At the top of a surveillance mast, this part carries the motorised camera head and roofs the siren beneath it. From its centre, four 12 mm posts with M6 threads support it at x and y ±150; the head's foot, 144 mm across, takes four M6 bolts on a 120 mm circle, in line with x and y; a 6 mm cable comes up the middle through a sealing bush made for a 12 mm hole; and the horns below reach 165 mm out on all four sides. The head weighs about 6 kg and its picture mustn't shake when it turns or in wind; the annual need is 40, for outdoor use.

Stiffness decides this, because a deck that gives more on one side tilts the picture. Taken as a beam over the 300 mm between posts, a 6 mm aluminium plate sinks 60 x 300³ / (48 x 70,000 x 6,048) = 0.08 mm under the head. That only lowers the picture. A push of 10 N at the camera, 330 mm up, about what a wind of 12 m/s makes, tips the head by 10 x 330 x 300 / (12 x 70,000 x 6,048) = 0.0002 rad, or 0.01 degrees. Resting on corners only, the deck will sink and tip more, up to about twice as much. At half the thickness both would be eight times as much, and folded edges would stiffen only the rim, not the middle, where the head stands.

So it stays a flat laser-cut blank, 336 mm square. That reaches 3 mm past the horns and makes it their roof. The corners are rounded by 8 mm, since they stand out at head height.

All holes come from the same cut: four of 6.6 mm for the posts, four of 6.6 mm for the head, and 12 mm in the middle for the bush. 5052-H32 stands the weather well and takes a powder coat.

CAD program (CadQuery, mm):

```python
"""Upper deck."""

import cadquery as cq

CLEAR = {2: 2.4, 3: 3.4, 4: 4.5, 5: 5.5, 6: 6.6, 8: 9}  # ISO 273 clearance holes
BUSH_HOLE = 12
DECK = 336
DECK_T = 6
POST_XY = 150
PEDESTAL_BOLTS = 120

deck = (
    cq.Workplane("XY")
    .rect(DECK, DECK)
    .extrude(DECK_T)
    .edges("|Z")
    .fillet(8)
)
top = deck.workplane(offset=DECK_T, origin=(0, 0, 0)) if False else cq.Workplane("XY")
deck = deck.cut(
    top.rarray(2 * POST_XY, 2 * POST_XY, 2, 2)
    .circle(CLEAR[6] / 2)
    .extrude(DECK_T)
)
deck = deck.cut(
    cq.Workplane("XY")
    .polarArray(PEDESTAL_BOLTS / 2, 0, 360, 4)
    .circle(CLEAR[6] / 2)
    .extrude(DECK_T)
)
deck = deck.cut(cq.Workplane("XY").circle(BUSH_HOLE / 2).extrude(DECK_T))

result = deck
```
